- Yellow ground for a red rotary handle. It bears the handle's driver and takes three padlocks (shackles 4 to 8 mm) in OFF.
- Datum: the box cover's face, on the handle's axis.
- Cover: 20.5 mm hole; M3 nuts behind it at x = ±20.5; a foam seal 60 square and 1.5 thick, to be squeezed to 1.0.
- Driver: 15 mm journal up to 1.6 behind the face, 12 mm neck ahead of it with a 2 mm thick O-ring. A 23 mm flange lies 5.2 to 7.6 behind, with a gap from 104.5° to 255.5° in OFF (anticlockwise from three o'clock). It must be kept to its quarter turn clockwise.
- Handle: cup 59 across from 3.3 ahead; rim's underside at 18.5. Its windows, 8.5 x 8.4, are centred 10.3 ahead, at two, six and ten o'clock.
- Forced handle: 180 N on a shackle.
- Water jets; 10,000 a year.

The shackles need a fixed wall round the handle's cup, so a ring stands on a 66 mm square plate, all one moulding in yellow PA6-GF30. Three side cores form the windows.

The ring is 65 mm across and 18 high, about 2.5 thick, and clears the cup by 0.3 mm or more. Its windows match the handle's. With a 4 mm shackle, 180 N bears on about 4 x 2.5 mm, or 18 MPa.

A 20 mm boss passes through the cover. Its bore, about 15.3 mm, carries the journal and leaves about 1.65 mm beside the neck, which squeezes the O-ring by about 17%. Behind the boss, a 60° tooth runs in the flange's 151° gap and allows 91°, half a degree over at each end.

Pads at the countersunk M3 screws stand on the cover and hold the floor 1 mm above it, so the foam is squeezed by a third. Notches 3 x 0.8 mm in the upper and lower edges drain the hollow.

The part in CadQuery (millimetres):

```python
"""Locking plate."""

from math import radians, sin
import cadquery as cq

DRAFT, PLAY, ROOT_R = 0.6, 0.2, 0.5
PLATE, PLATE_H, PLATE_CORNER, PLATE_WALL, PLATE_FLOOR = 66, 5, 3, 2, 3
RING_R, RING_H, DRAIN_PITCH, DRAIN_W, DRAIN_H = 32.5, 18, 25, 3, 0.8
WINDOW_W, WINDOW_H, WINDOW_Z, WINDOW_Y = 8.5, 8.4, 10.3, RING_R * sin(radians(30))
WINDOWS = [(0, WINDOW_Y), (180, -WINDOW_Y), (270, 0)]  # at two, ten and six o'clock: the way each opens, and its offset
BOSS_D = 20
BOSS_L = 5
PLATE_SCREW_PITCH = 41
PLATE_PAD = 8
CUP_R = 29.5
JOURNAL_D = 15
DRIVER_NECK = 12
FLANGE_T = 2.4
FLANGE_TOP = -BOSS_L - PLAY
TOOTH_AT = 105
TOOTH_ARC = 60


def rounded_rect(width, height, radius):
    return cq.Sketch().rect(width, height).vertices().fillet(radius)


def shackle_window(angle, aside, length=17):
    """An opening for a padlock's shackle of 4 to 8; those of handle and ring line up in OFF only."""
    return (
        cq.Workplane("YZ", origin=(RING_R / 2, aside, WINDOW_Z))
        .placeSketch(rounded_rect(WINDOW_W, WINDOW_H, 1))
        .extrude(length, taper=-DRAFT)
        .rotate((0, 0, 0), (0, 0, 1), angle)
    )


plate = (
    cq.Workplane("XY")
    .placeSketch(rounded_rect(PLATE, PLATE, PLATE_CORNER))
    .extrude(PLATE_H, taper=1)
    .faces(">Z").edges().fillet(0.8)
)
pocket = (
    cq.Workplane("XY")
    .placeSketch(rounded_rect(PLATE - 2 * PLATE_WALL, PLATE - 2 * PLATE_WALL, 1))
    .extrude(PLATE_H - PLATE_WALL)
)
opening = cq.Workplane("XY").circle(RING_R - PLATE_WALL / 2).extrude(PLATE_H)
plate = plate.cut(pocket).cut(opening)

# ring, floor and the boss in which the driver and its O-ring run
under, bore = PLATE_FLOOR - PLATE_WALL, JOURNAL_D / 2 + 0.12
points = [
    (bore + 0.07, -BOSS_L), (BOSS_D / 2 - 0.1, -BOSS_L), (BOSS_D / 2, under), (RING_R - 0.3, under), (RING_R, PLATE_FLOOR),
    (RING_R - 0.2, RING_H), (CUP_R + 0.5, RING_H), (CUP_R + 0.3, PLATE_FLOOR), (DRIVER_NECK / 2 + PLAY, PLATE_FLOOR),
    (DRIVER_NECK / 2 + PLAY, under), (bore, under),
]
profile = (
    cq.Sketch()
    .polygon(points + points[:1])
    .vertices(cq.selectors.NearestToPointSelector((bore, -BOSS_L, 0))).chamfer(0.5)
    .reset()
    .vertices(cq.selectors.NearestToPointSelector((CUP_R, PLATE_FLOOR, 0))).fillet(ROOT_R)
    .reset()
)
ring = cq.Workplane("XZ").placeSketch(profile).revolve(360, (0, 0, 0), (0, 1, 0))

# stop tooth
tooth = (
    cq.Workplane("XZ")
    .polyline([
        (bore + 0.2, FLANGE_TOP - FLANGE_T), (BOSS_D / 2 - 0.15, FLANGE_TOP - FLANGE_T),
        (BOSS_D / 2 - 0.1, -BOSS_L), (bore + 0.15, 1 - BOSS_L),
    ])
    .close()
    .revolve(TOOTH_ARC, (0, 0, 0), (0, 1, 0))
    .rotate((0, 0, 0), (0, 0, 1), TOOTH_AT)
)

# stops for the gasket
pads = cq.Workplane("XY").rarray(PLATE_SCREW_PITCH, 1, 2, 1).circle(PLATE_PAD / 2).extrude(under)

plate = (
    plate.union(ring).union(tooth).union(pads)
    .copyWorkplane(cq.Workplane("XY", origin=(0, 0, PLATE_FLOOR)))
    .rarray(PLATE_SCREW_PITCH, 1, 2, 1)
    .cskHole(2 * 1.7, 2 * 3.36, 90)
)

drains = (
    cq.Workplane("XY")
    .rarray(DRAIN_PITCH, PLATE, 2, 2)
    .box(DRAIN_W, 3 * PLATE_WALL, DRAIN_H, centered=(True, True, False))
)
plate = plate.cut(drains)
for window in WINDOWS:
    plate = plate.cut(shackle_window(*window))

result = plate
```
